A welded aluminium tool frame has to bolt to a robot's flange and return to the same place after removal.

- The flange follows ISO 9409-1-125-6-M10: rim 160 mm, centring bore 80 mm, six M10 threads on a 125 mm circle, and on the same circle a round 10 mm dowel that stands 10 mm proud.
- The frame's main beam, a 60 × 60 × 6 mm tube in 6061, is welded square to the middle of the other side.
- When the arm brakes with a 40 kg shaft in the tool, the joint sees 720 N m of bending or of twist.
- The tool counts toward the robot's payload, so weight matters.
- Screws must be reachable with the beam in place.
- Shop air with coolant mist; 1,500 pieces a year.

The beam is 6061, so the plate is too: the two weld well, and it weighs a third of a steel one. It is a round part and is turned, then drilled and reamed.

The disc is 160 mm across, like the flange, and 12 mm thick. At 720 N m the most loaded screw pulls with 4 × 720 / (6 × 0.125) = 3.8 kN. At the edge of the spigot that bends the plate with roughly 86 MPa, low enough even where welding has softened the alloy.

The spigot is 79.9 mm across and 6 mm long. Its 0.1 mm of play matters: bore and round dowel both locate, and without play a small error in spacing would keep one of them out.

Six 11 mm holes take the M10 screws, whose heads stay clear of the beam's corners. The dowel hole is reamed right through.

The part in FreeCAD (millimetres):

```python
"""Tool plate."""

import math
import FreeCAD as App
import Part
from FreeCAD import Vector

PLAY = 0.05  # off the diameter of a pilot or sliding shaft
DOWEL = 10
CLEARANCE = {3: 3.4, 4: 4.5, 5: 5.5, 6: 6.6, 8: 9, 10: 11, 12: 13.5, 16: 17.5, 20: 22}
FLANGE_D, FLANGE_CIRCLE, FLANGE_PILOT = 160, 125, 80  # ISO 9409-1-125-6-M10
TOOL_PLATE_T = 12


def polar(r, degrees):
    return r * math.cos(math.radians(degrees)), r * math.sin(math.radians(degrees))


def hole(d, degrees):
    """The room for a through hole on the flange circle."""
    x, y = polar(FLANGE_CIRCLE / 2, degrees)
    return Part.makeCylinder(d / 2, TOOL_PLATE_T + 2, Vector(x, y, -1))


chamfer = 1
r0 = FLANGE_PILOT / 2 - PLAY  # the pilot leaves room for the round dowel to enter as well
r1 = FLANGE_D / 2
profile = [
    (0, -6),
    (r0 - chamfer, -6),
    (r0, -6 + chamfer),
    (r0, 0),
    (r1, 0),
    (r1, TOOL_PLATE_T - chamfer),
    (r1 - chamfer, TOOL_PLATE_T),
    (0, TOOL_PLATE_T),
]
points = [Vector(r, 0, z) for r, z in profile]
face = Part.Face(Part.makePolygon(points + points[:1]))
plate = face.revolve(Vector(0, 0, 0), Vector(0, 0, 1), 360)

cuts = [hole(CLEARANCE[10], 30 + 60 * k) for k in range(6)]
cuts.append(hole(DOWEL, 180))

result = plate.cut(cuts)
Part.show(result)
```
